- The flat flank of a machine's hood is 3 mm steel sheet, fixed along its lower, rear and upper front edges and otherwise unsupported to the shoulder 670 mm higher. This part stiffens it near mid-height, and takes scrapes before the sheet does.
- Datum: the flank's lower rear corner, x forward, y up.
- Hand holes leave the flank free between y = 207 and y = 475.
- The flank's front edge slopes: it lies at x = 796 at y = 207, and at x = 876 at y = 375.
- It sits on the outside, in view.
- Rubble, spray, people leaning on the hood.
- 120 a year, for left and right hoods.

A flat strip welded on the outside serves both purposes. It doubles the sheet to about 6 mm, which makes that band up to eight times as stiff in bending, and it stands 3 mm proud, so a scrape meets the strip first.

It is 40 mm high and lies at y = 375 to 415, inside the band that the hand holes leave free. Its length of 830 runs from x = 20 to x = 850, nearly the whole flank, and stops 26 mm short of the sloping front edge.

The strip is 3.04 mm S235 like the hood, so both heat alike under the weld and the sheet distorts less. Corners of 4 radius leave no sharp point in view. It is laser-cut, the same for both sides, and painted with the hood.

CAD program (OpenSCAD, mm):

```openscad
// Hood strip.
//
// Drawn in side view, from the machine's origin: x runs rearward (the machine's y) and y up (its z), and the flank's lower rear corner lies at x = 600, y = 665.1. The strip's mid-thickness is at z = 0.

$fn = 96;

T3 = 3.04;
HIP_Y = 600;
POD_TOP = 1080;
POD_EDGE_Y = 1040;

// A box between two values on each axis, its edges along z rounded.
module block(xs, ys, zs, radius = 0) {
    translate([xs[0], ys[0], zs[0]])
        linear_extrude(zs[1] - zs[0])
            offset(r = radius)
                offset(delta = -radius)
                    square([xs[1] - xs[0], ys[1] - ys[0]]);
}

block([-250, HIP_Y - 20], [POD_EDGE_Y, POD_TOP], [-T3 / 2, T3 / 2], 4);
```
